This is the moving half of an eyeglass hinge, fixed to the left temple. Taking the pin's axis as datum, the fixed half has a knuckle 1.36 mm wide and 1.4 mm in radius, on a flat plate 1.5 mm in front of the pin that reaches 2.9 mm outboard. The temple is plastic, 4.2 mm high with 1 mm rounded edges. Its end is 2.2 mm behind the pin, its seat 0.5 mm and its outer face 3.2 mm outboard. The corner between end and seat is rounded to 1.5 mm. Rivets in 1.05 mm holes sit 5.3 and 7.9 mm behind the pin. An M1.4 x 0.3 screw enters from above; its coated shank fills a 1.45 mm bore, and its last 1.6 mm is threaded. The temple must stop firmly at 108° to the fixed plate, stay put at any angle, and take 1 N outward at 99 mm. The temple's raw end should not show. We make 2,000 a year for this side.

The stop works only 1.9 to 2.7 mm from the pin, so 99 N·mm becomes up to 53 N. That calls for metal on metal: nickel silver, milled from bar and nickel-plated.

A 1.40 mm slot leaves two cheeks of 1.4 mm. The upper is bored 1.45 mm, and the lower is tapped for about four turns. The slot is sawn to a 6 mm radius, well past the pin, so the cheeks can spring in by the 0.04 mm of play and pinch the knuckle.

The butt end is the stop. Beyond its land the face falls away by 3°, and the cheeks are round about the pin with 0.1 mm to the plate, so nothing touches early. The same block caps the temple's end, with matching 1 mm edges.

The riveted plate is 1 mm thick. Its weakest section is at the cheeks' root: 95 / (2.8 × 1² / 6) = 204 MPa, well under yield.

The part in CadQuery (millimetres):

```python
"""Temple leaf left. Origin on the pin, at mid-height; with the temple open, x points forward, y up and z inboard."""

import math
import cadquery as cq

HINGE_W = 4.2
KNUCKLE_R = 1.4
CORNER_R = 1
PIN_GAP = 1.5  # from the pin to the front leaf's plate, and to the temple leaf's stop face
FORK_ROOT, FORK_R, FORK_END, FORK_T, FORK_ROOT_R, STOP_R = -2.2, 1.5, -9.4, 1, 1.3, 0.2
STOP_RELIEF = 3  # the stop face falls away toward the pin by this angle, so that the cheeks swing clear of the plate
SLOT_W, SLOT_R, SLOT_AT = 1.4, 6, (1.2, 3.2)  # the slot is sawn well past the pin, so that the cheeks spring
OPEN = 108  # from the front leaf's plate to the open temple, which then stands at 93 to the front
SCREW_D = 1.4
PIN_HOLE = 1.45  # the screw's nylon-coated shank is squeezed into this bore: it leaves no play, and brakes the knuckle
RIVET_HOLE = 1.05
RIVET_PITCH = 2.6
TEMPLE_RIVETS = [-5.3, -5.3 - RIVET_PITCH]
TEMPLE_Z = -1.7
TEMPLE_T = 3
TEMPLE_SEAT = -0.5
TEMPLE_OUT = TEMPLE_Z - TEMPLE_T / 2


def fork_profile():
    """The temple leaf seen along the pin: knuckle, stop face, the cap over the temple's end, and the plate."""
    top = TEMPLE_SEAT + FORK_T
    stop, relief = math.radians(90 - OPEN), math.radians(90 - OPEN + STOP_RELIEF)

    # the stop face, from the cap's outer face up to the relief, which runs tangent into the knuckle
    stop_foot = ((PIN_GAP - TEMPLE_OUT * math.sin(stop)) / math.cos(stop), TEMPLE_OUT)
    knuckle_start = (KNUCKLE_R * math.cos(relief), KNUCKLE_R * math.sin(relief))
    length = (PIN_GAP - KNUCKLE_R * math.cos(relief - stop)) / math.sin(relief - stop)
    relief_foot = (
        knuckle_start[0] + length * math.sin(relief),
        knuckle_start[1] - length * math.cos(relief),
    )

    # the round between the knuckle and the plate
    reach = KNUCKLE_R + FORK_ROOT_R
    root_z = top + FORK_ROOT_R
    root_x = -math.sqrt(reach**2 - root_z**2)
    knuckle_end = (root_x * KNUCKLE_R / reach, root_z * KNUCKLE_R / reach)

    profile = (
        cq.Workplane("XZ")
        .moveTo(FORK_END, top)
        .lineTo(FORK_END, TEMPLE_SEAT)
        .lineTo(FORK_ROOT - FORK_R, TEMPLE_SEAT)
        .tangentArcPoint((FORK_ROOT, TEMPLE_SEAT - FORK_R), relative=False)
        .lineTo(FORK_ROOT, TEMPLE_OUT)
        .lineTo(*stop_foot)
        .lineTo(*relief_foot)
        .lineTo(*knuckle_start)
        .threePointArc((0, KNUCKLE_R), knuckle_end)
        .tangentArcPoint((root_x, top), relative=False)
        .close()
    )
    return profile, stop_foot


def make_temple_leaf():
    profile, stop_foot = fork_profile()
    leaf = profile.extrude(HINGE_W / 2, both=True)
    leaf = leaf.edges(cq.selectors.NearestToPointSelector((stop_foot[0], 0, stop_foot[1]))).fillet(STOP_R)
    leaf = leaf.edges("|Z and <X").fillet(CORNER_R)

    # the cap's outer edges are rounded like the temple's
    envelope = (
        cq.Workplane("XY")
        .box(-2 * FORK_END, HINGE_W, 10, centered=(True, True, False))
        .edges("|X")
        .fillet(CORNER_R)
        .translate((0, 0, TEMPLE_OUT))
    )
    leaf = leaf.intersect(envelope)

    slot = cq.Workplane("XZ").center(*SLOT_AT).circle(SLOT_R).extrude(SLOT_W / 2, both=True)
    leaf = leaf.cut(slot)

    for way, d in ((1, PIN_HOLE), (-1, SCREW_D)):  # plain upper cheek, tapped lower cheek
        leaf = leaf.cut(cq.Workplane("XZ").circle(d / 2).extrude(-way * HINGE_W))

    rivets = (
        cq.Workplane("XY")
        .pushPoints([(x, 0) for x in TEMPLE_RIVETS])
        .circle(RIVET_HOLE / 2)
        .extrude(TEMPLE_T, both=True)
    )
    return leaf.cut(rivets)


result = make_temple_leaf()
```
